- The only button on a small drone: a finger pushes it in to work a switch inside.
- Datum: a flat seat on the inside of the tail wall; distances outward from it.
- The wall's outer face is at 2.6 mm on the key's axis, curves with a 30 mm radius in plan and leans in by 12 degrees toward the top.
- Opening through the wall: a flat slot with round ends, 7.28 x 2.88 mm at the seat, slightly wider outside.
- Switch plunger: face 1.3 mm inside the seat, 0.3 mm above the key's axis, 1.7 x 0.9 mm. It travels 0.25 mm at 1.6 N and springs back.
- The switch is small and soldered, so a hard push must not reach it.
- The key must not fall out, nor hold the switch down at any tolerance.
- The seat is 9.7 mm wide.
- 200,000 a year.

Two things could ruin the switch: a key that rests on it, and a thumb that crushes it. The first is settled by lengths; the second also needs a face that follows the wall.

The flange behind the wall is 1.0 mm thick, so the key has 0.3 mm of free travel before it meets the plunger. With the switch's own 0.25 mm the stroke is 0.55 mm. The key's face is shaped to the wall and stands 0.6 mm out all over, so at the end of the stroke all of it is within 0.05 mm of flush, and the wall takes the rest of a thumb's push. A flat, upright face would be that near flush only in the middle: the wall leans in and curves, so the upper edge would still stand about 0.35 mm out and pass a hard push on to the switch. The shaped key has a top and a bottom, yet it fits the opening either way up, and upside down its upper edge would end about 0.45 mm out. So the back of the flange has a sunk arrow that points up, 0.3 mm deep and to one side of the plunger, for whoever fits the key.

The flange is 9 x 2.7 mm. It overhangs the opening at both ends and keeps the key in without any other part. The body is 7 x 2.6 mm, with about 0.14 mm of play all round at the seat. It tapers outward for the mould, and its face has a 0.3 mm round.

PC-ABS, injection moulded, gives a tough key in one shot.

The part in build123d (millimetres):

```python
"""Power key."""

from math import sqrt
from build123d import *

DRAFT = 0.6
WALL = 1.0
WALL_ARC = 56
WALL_ARC_CENTRE = (-25, 5.5)
TAIL_INSIDE_X = 27.2
KEY = (7, 2.6)
KEY_Z = 17.1
SWITCH_TRAVEL = 0.25
KEY_GAP = 0.3  # free travel, so that no tolerance holds the switch down
KEY_TRAVEL = KEY_GAP + SWITCH_TRAVEL


def wall_r(z, inset=0):
    return WALL_ARC_CENTRE[0] + sqrt((WALL_ARC - inset) ** 2 - (z - WALL_ARC_CENTRE[1]) ** 2)


size = KEY
middle = KEY_TRAVEL + 0.05 - TAIL_INSIDE_X  # axis of the wall's round, moved out as far as the key stands out
length = wall_r(KEY_Z - KEY[1]) + middle  # some to spare, for the face is cut to the wall's shape
wings = 1

with BuildPart() as part:
    with BuildSketch():
        SlotOverall(*size)
    extrude(amount=length, taper=DRAFT)
    with BuildSketch(Plane((0, -KEY_Z, middle), x_dir=(0, 0, -1), z_dir=(1, 0, 0))):  # the wall's round shapes the face
        with BuildLine():
            arc = ThreePointArc(*[(wall_r(z), z) for z in (KEY_Z - 3, KEY_Z, KEY_Z + 3)])
            Polyline(arc @ 1, (0, KEY_Z + 3), (0, KEY_Z - 3), arc @ 0)
        make_face()
    revolve(axis=Axis((0, 0, middle), (0, 1, 0)), mode=Mode.INTERSECT)
    fillet(part.faces().sort_by(Axis.Z)[-1].edges(), 0.3)
    with BuildSketch():
        RectangleRounded(size[0] + 2 * wings, size[1] + 0.1, 0.4)
    extrude(amount=-WALL)
    with BuildSketch(Plane.XY.offset(-WALL)):  # arrow that points up, beside the plunger
        with Locations((2.7, 0)):
            Polygon((-0.7, -0.9), (0.7, -0.9), (0, 0.9), align=None)
    extrude(amount=0.3, mode=Mode.SUBTRACT)

result = part.part
```
